A bench robot arm stands on this foot and turns on it. Heights are from the bench, positions from the arm's vertical axis.

- Bench: four M8 threads on a 120 mm square. Pins may be added, so that the arm returns to its place after removal.
- Arm: a Ø129.95 spigot comes down to 45.5 mm. At 51 mm it has 24 evenly spaced radial M4 threads and, midway between two of them, a Ø4 pin standing 4.5 mm proud, at the front, opposite the connector. The part turning above starts at 57 mm.
- A rubber ring, 10 mm long below the top edge, needs a Ø142 seat.
- Under the spigot hang a plug, 8 mm high within Ø116, and a loop of leads.
- A panel connector, M20 × 1.5 with a 13 mm stub and a 25 mm hexagon, enters at the back.
- Loads: 461 N down; 600 N m tilting or twisting in a hard stop.
- Splashing water; 200 a year.

Tilting over a corner puts 600 N m / 0.17 m = 3.5 kN on one bolt, which is light for M8. At 200 a year I mill the foot from 6061-T6, with no pattern to make.

The body is Ø143 around a Ø125 room, which leaves 9 mm of wall and space for plug and leads. A 6 mm floor closes it. Four flat pads bring the outside to 148 mm square. The rear one gives the connector a flat seat and 11.5 mm of thread, 24 mm up. The side ones make room for two Ø6 dowel holes, 68 mm out.

The lugs are 18 mm high, with Ø17 spot faces for washers. They sweep into the body with R20 flanks and an R8 flare on top.

The top edge is at 56 mm, 1 mm under the turning part. The socket is Ø130 and 10.5 deep, so the spigot rests on its ledge. It has 24 countersunk holes, and a 4.02 mm slot that takes the pin.

The part in build123d (millimetres):

```python
"""Base."""

import functools
import math
from dataclasses import dataclass
from build123d import *

SEAM_GAP = 1  # from a socket's face to the housing that turns on it
NECK = 10  # length of the seat of a seam ring
RING_SEAT = 2
SOCKET_DEPTH = 10.5
SOCKET_LEDGE = 2.5
SEAM_SCREW_AT = 5  # from the socket's face
SEAM_SCREW = (4, 12)  # countersunk
SEAM_SINK = 0.25  # head below the neck
SEAM_PIN = (4, 10)
SEAM_NOTCH = (SEAM_PIN[0] + 0.02, 7.5)  # for that pin, in the socket's wall: width, depth
TIGHT = 0.01  # interference of a ball bearing on its ground journal
EDGE = 0.4  # lead-in chamfer of turned edges
BREAK_R = 0.5
WALL = 5
RIM_SLANT = 26
BEARING_Z = 7  # front of the crossed roller bearing
PILOT = 2  # the output flange enters that bearing so far
SHIM = 0.3
RING_SQUEEZE = 0.02  # ring and shim stand so much proud of their seat; the screws then draw up on solid faces
SPACER_UNDER = 2
SHOULDER = 3
FLANGE_BACK = -SEAM_GAP - SOCKET_DEPTH
DOWEL_PLAY = 0.3
HUB_SKIN = 1
SHIELD_LENGTH = 14
WINDING_GAP, REAR_WALL = 1.4, 11
BRAKE_PILOT = 1.5  # the brake's back plate is centred in a recess so deep
PLATE = 4
PILLAR = 11
TOP_PILLAR = 6
BOARD = 2  # stiff enough to be plugged between its pillars
BASE_SQUARE, BASE_D, BASE_H = 148, 143, 56
BASE_PAD, BASE_PAD_BLEND = 50, 6.5
BASE_FLOOR = 6
BOLT_SQUARE, BOLT_M = 120, 8
LUG_R, LUG_H, LUG_BLEND, LUG_FILLET = 11, 18, 20, 8
LUG_SUNK = 0.1  # the lugs' blends end just inside the body
SPOT_FACE = 17
BASE_DOWEL, BASE_DOWEL_AT, BASE_DOWEL_DEPTH = 6, 68, 10
INLET_M = 20
INLET_Z = 24
PITCH = {2: 0.4, 2.5: 0.45, 3: 0.5, 4: 0.7, 5: 0.8, 6: 1, 8: 1.25, 10: 1.5}
CLEAR = {2: 2.4, 2.5: 2.7, 3: 3.4, 4: 4.5, 5: 5.5, 6: 6.6, 8: 9, 10: 11}
CLOSE = {5: 5.3, 8: 8.4, 10: 10.5}  # the fine series of clearance holes
REAM_STOCK, REAM_SHORT = 0.2, 0.5
SUNK_HEAD = 2.24  # times the thread, ISO 10642


@dataclass(eq=False)
class Size:
    """One size of joint. Its axis is z, from the output face toward the cap; its port looks along +x."""

    name: str
    d: float  # barrel
    length: float  # with the cap
    port_z: float
    port_x: float
    blend: float  # between port and barrel
    rim_z: float  # the slanted rim, at the axis
    crown: tuple  # the rim of the cap's facet: shift toward the port, radius
    socket: float
    seam_screws: int
    gear: int  # frame size of the strain wave set
    ratio: int  # with its circular spline held
    gear_d: float
    gear_w: float
    gear_pcd: float
    cup_length: float
    boss: tuple  # of the flexspline: diameter, bore, bolt circle, thickness
    m: float  # thread of the gear's long screws
    hub_m: float  # thread of the output's screws
    screws: tuple  # lengths: through the gear, through the output, through the brake, through the cartridge
    head_room: tuple  # in the output flange: diameter, depth; a counterbore for each screw, or one recess round them all
    clamp: tuple  # the clamp ring: outside, bore, thickness
    dowel: tuple  # diameter, length, circle
    guide: tuple  # pin: diameter, length, depth in the housing
    o_ring: tuple  # at the circular spline: bore, which is that of its pilot too, and cord
    roller: tuple  # crossed roller bearing: bore, outside, width, rollers' circle, roller
    output_seal: tuple  # shaft, outside
    shield_rim: float
    motor: tuple  # outside, stack, stator bore, rotor bore, end winding, slots
    ball: tuple  # shaft bearings: bore, outside
    shaft_seal: float
    shaft_bore: float
    wave_screw: tuple
    wave_washer: tuple  # behind the shaft's rear bearing: sheet, waves
    tube: tuple  # cable tube: outside, bore, outside of its bearing, outside of its seal
    brake: tuple  # outside, length, bolt circle, end of the hub
    track: float  # encoder rings
    pillar_r: float
    board_d: float
    board_edge: float  # the flat toward the port, where the heavy sockets stand

    def __post_init__(self):
        self.r = self.d / 2
        self.neck = self.d - 2 * RING_SEAT
        self.chamber = self.socket - 2 * SOCKET_LEDGE
        self.teeth_d = self.gear * 2.54
        self.gear_room = round(1.035 * self.teeth_d)
        self.spacer_d = self.gear_d - SPACER_UNDER
        self.spacer_z = BEARING_Z + self.roller[2] + SHIM - RING_SQUEEZE
        self.cup_z = BEARING_Z + self.roller[2] + SHOULDER
        self.clamp_z = self.cup_z + self.boss[3]
        self.spline_z = self.cup_z + self.cup_length
        self.shield_z = self.spline_z + self.gear_w
        self.seat_z = self.shield_z + self.shield_rim
        self.web_z = self.seat_z + 3 * self.m + 1
        self.stack_z = self.shield_z + SHIELD_LENGTH + 1
        self.stack_end = self.stack_z + self.motor[1]
        self.wall_z = self.stack_end + self.motor[4] + WINDING_GAP
        self.brake_z = self.wall_z + REAR_WALL
        self.turret_z = self.brake_z + BRAKE_PILOT
        self.plate_z = self.brake_z + self.brake[1]
        self.board_z = self.plate_z + PLATE + PILLAR
        self.boss_z = self.board_z + BOARD + TOP_PILLAR
        self.turret = self.motor[0] + 2 * WALL
        self.winding_room = self.motor[0] - 2.4
        self.winding_z = self.wall_z - WINDING_GAP
        self.lead_bore = self.tube[0] + 1  # in flange and board: it takes a grip, and without it lets the plugs pass
        self.journal = self.ball[0] + TIGHT
        self.wave_hub = self.ball[0] + 2  # the shaft's seal runs on it
        self.tail = self.ball[0] - 2  # the shaft under brake and encoder
        self.rebate_z = self.m + 0.2
        self.flange_seat = FLANGE_BACK + self.head_room[1]
        self.recessed = self.head_room[0] > self.boss[2]
        self.slotted = self.roller[0] - self.boss[2] - CLOSE[self.hub_m] < 2 * HUB_SKIN
        self.grip_z = self.flange_seat if self.recessed else FLANGE_BACK
        self.gear_thread = self.rebate_z + self.screws[0] - self.seat_z + 2 * PITCH[self.m]
        self.brake_thread = self.screws[2] - PLATE - self.brake[1] + 2 * PITCH[3]
        self.dowel_z = self.clamp_z + self.clamp[2] / 2 - self.dowel[1]  # m6 in H7, a transition fit: captive between the blind holes of clamp ring and flange
        self.dowel_holes = BEARING_Z + PILOT - self.dowel_z + DOWEL_PLAY, self.clamp[2] / 2 + DOWEL_PLAY
        self.rim = Plane((0, 0, self.rim_z), x_dir=(cos(RIM_SLANT), 0, sin(RIM_SLANT)), z_dir=(-sin(RIM_SLANT), 0, cos(RIM_SLANT)))
        self.port = Pos(self.port_x, 0, self.port_z) * Rot(0, 90, 0)


def sin(degrees):
    return math.sin(math.radians(degrees))


def cos(degrees):
    return math.cos(math.radians(degrees))


def tan(degrees):
    return math.tan(math.radians(degrees))


LARGE = Size(
    "Large", d=146, length=176, port_z=81, port_x=89, blend=5.5, rim_z=130, crown=(22, 71),
    socket=130, seam_screws=24, gear=40, ratio=120, gear_d=135, gear_w=17, gear_pcd=120, cup_length=28.6, boss=(64, 32, 50, 8.5), m=6,
    hub_m=10, screws=(80, 50, 30, 50), head_room=(17, 7), clamp=(70, 30, 12), dowel=(5, 35, 54),
    guide=(4, 24, 8), o_ring=(108, 1.5), roller=(70, 100, 13, 84.2, 4.9), output_seal=(76, 90), shield_rim=6.4, motor=(100, 25, 75, 51, 6, 24), ball=(30, 42), shaft_seal=38, shaft_bore=19,
    wave_screw=(3, 10), wave_washer=(0.45, 4), tube=(17, 14, 23, 21), brake=(72, 17, 64, 13), track=40, pillar_r=42, board_d=94, board_edge=38,
)
FLIP = Rot(180, 0, 0)


def polar(r, angle, z=0):
    return (r * cos(angle), r * sin(angle), z)


def spread(count, start=0.5):
    """Even angles, the first so many steps from +x."""
    return [(k + start) * 360 / count for k in range(count)]


def section(outside, inside=None):
    """Half a turned section in the XZ plane; without an inside it reaches the axis. A third number is the radius of a cove that ends at that corner."""
    inside = inside or [(0, outside[0][1]), (0, outside[-1][1])]
    corners = list(dict.fromkeys((d / 2, z, *cove) for d, z, *cove in outside + inside[::-1]))
    with BuildSketch(Plane.XZ) as half:
        with BuildLine():
            for start, end in zip(corners, corners[1:] + corners[:1]):
                if end[2:]:
                    RadiusArc(start[:2], end[:2], end[2])
                else:
                    Line(start[:2], end)
        make_face()
    return half.sketch


@functools.cache
def turned(*points):
    """A solid of (diameter, z) corners about z."""
    with BuildPart() as solid:
        revolve(section(list(points)), Axis.Z)
    return solid.part


def rod(d, low, high):
    return turned((d, low), (d, high))


def reamed(d, depth):
    """A blind dowel hole down from z = 0, with its pilot hole under it."""
    drill, deep = d - REAM_STOCK, depth + REAM_SHORT
    return turned((0, -deep - drill / 2 / tan(70)), (drill, -deep), (drill, -depth), (d, -depth), (d, 0))


def seam_places(j, r):
    """The radial screws of a seam, at radius r in the socket's coordinates; each z points outward."""
    return [Rot(0, 0, a) * Pos(r, 0, -SEAM_SCREW_AT) * Rot(0, 90, 0) for a in spread(j.seam_screws)]


@functools.cache
def socket_cut(j):
    """What a socket takes from a piece whose face is z = 0: the ring's seat, the bore, the pin's notch and the countersunk holes."""
    m, head = SEAM_SCREW[0], SUNK_HEAD * SEAM_SCREW[0]
    with BuildPart() as cut:
        revolve(section([(j.d + 2, -NECK), (j.d + 2, 0)], [(j.neck, -NECK), (j.neck, 0)]), Axis.Z)
        add(turned((j.socket, -SOCKET_DEPTH), (j.socket, -EDGE), (j.socket + 2 * EDGE, 0)))
        Box(j.r, *SEAM_NOTCH, align=(Align.MIN, Align.CENTER, Align.MAX))
        with Locations(*seam_places(j, j.neck / 2 - SEAM_SINK)):
            add(turned((CLEAR[m], -8), (CLEAR[m], (CLEAR[m] - head) / 2), (head + 2, 1)))
    return cut.part


def base_outline():
    """The round body with its four flat pads."""
    r, half, flat = BASE_D / 2, BASE_PAD / 2, BASE_SQUARE / 2
    blend = Vector(math.sqrt((r + BASE_PAD_BLEND) ** 2 - (half + BASE_PAD_BLEND) ** 2), half + BASE_PAD_BLEND)
    foot = blend.normalized() * r
    with BuildLine() as quarter:
        FilletPolyline((blend.X, -half), (flat, -half), (flat, half), (blend.X, half), radius=BREAK_R)
        RadiusArc((blend.X, half), foot, BASE_PAD_BLEND)
        RadiusArc(foot, (foot.Y, foot.X), -r)
        RadiusArc((foot.Y, foot.X), (half, blend.X), BASE_PAD_BLEND)
    return Face(Wire([e.rotate(Axis.Z, a) for a in spread(4, 0) for e in quarter.edges()]))


def lug_outline():
    """One lug about +x, whose flanks sweep into the body."""
    r, bolt = BASE_D / 2 - LUG_SUNK, Vector(BOLT_SQUARE / math.sqrt(2), 0)
    turn = math.degrees(math.acos(((r + LUG_BLEND) ** 2 + bolt.X**2 - (LUG_R + LUG_BLEND) ** 2) / (2 * (r + LUG_BLEND) * bolt.X)))
    root = Vector(polar(r, turn))
    ear = bolt + (Vector(polar(r + LUG_BLEND, turn)) - bolt).normalized() * LUG_R
    with BuildSketch() as lug:
        with BuildLine():
            Polyline((root.X, -root.Y), (r / 2, 0), root)
            RadiusArc(root, ear, -LUG_BLEND)
            ThreePointArc(ear, (bolt.X + LUG_R, 0), (ear.X, -ear.Y))
            RadiusArc((ear.X, -ear.Y), (root.X, -root.Y), -LUG_BLEND)
        make_face()
    return lug.sketch


def base_lug():
    """Its top flares up into the body."""
    r, top = BASE_D / 2 - LUG_SUNK / 2, LUG_H + LUG_FILLET
    with BuildPart() as lug:
        with BuildSketch(Plane.YZ):
            with BuildLine():
                Polyline((r, top), (0, top), (0, 0), (BASE_SQUARE, 0), (BASE_SQUARE, LUG_H), (r + LUG_FILLET, LUG_H))
                RadiusArc((r + LUG_FILLET, LUG_H), (r, top), LUG_FILLET)
            make_face()
        revolve(axis=Axis.Z)
        extrude(lug_outline(), BASE_H, dir=(0, 0, 1), mode=Mode.INTERSECT)
    return lug.part


def base_bolts(z):
    return [Pos(x * BOLT_SQUARE / 2, y * BOLT_SQUARE / 2, z) for x, y in ((1, 1), (-1, 1), (-1, -1), (1, -1))]


BASE_DOWELS = [Pos(0, side * BASE_DOWEL_AT) * FLIP for side in (1, -1)]
INLET = Pos(-BASE_SQUARE / 2, 0, INLET_Z) * Rot(0, -90, 0)

with BuildPart() as base:
    extrude(base_outline(), BASE_H - NECK, dir=(0, 0, 1))
    with PolarLocations(0, 4, start_angle=45):
        add(base_lug())
    with Locations((0, 0, BASE_H)):
        add(rod(LARGE.neck, -NECK, 0))
        add(socket_cut(LARGE), mode=Mode.SUBTRACT)
    add(rod(LARGE.chamber, BASE_FLOOR, BASE_H), mode=Mode.SUBTRACT)
    with Locations(*base_bolts(0)):
        add(turned((CLEAR[BOLT_M], 0), (CLEAR[BOLT_M], LUG_H), (SPOT_FACE, LUG_H), (SPOT_FACE, BASE_H)), mode=Mode.SUBTRACT)
    with Locations(*BASE_DOWELS):
        add(reamed(BASE_DOWEL, BASE_DOWEL_DEPTH), mode=Mode.SUBTRACT)
    with Locations(INLET):
        add(rod(INLET_M, -20, 0), mode=Mode.SUBTRACT)

result = base.part
```
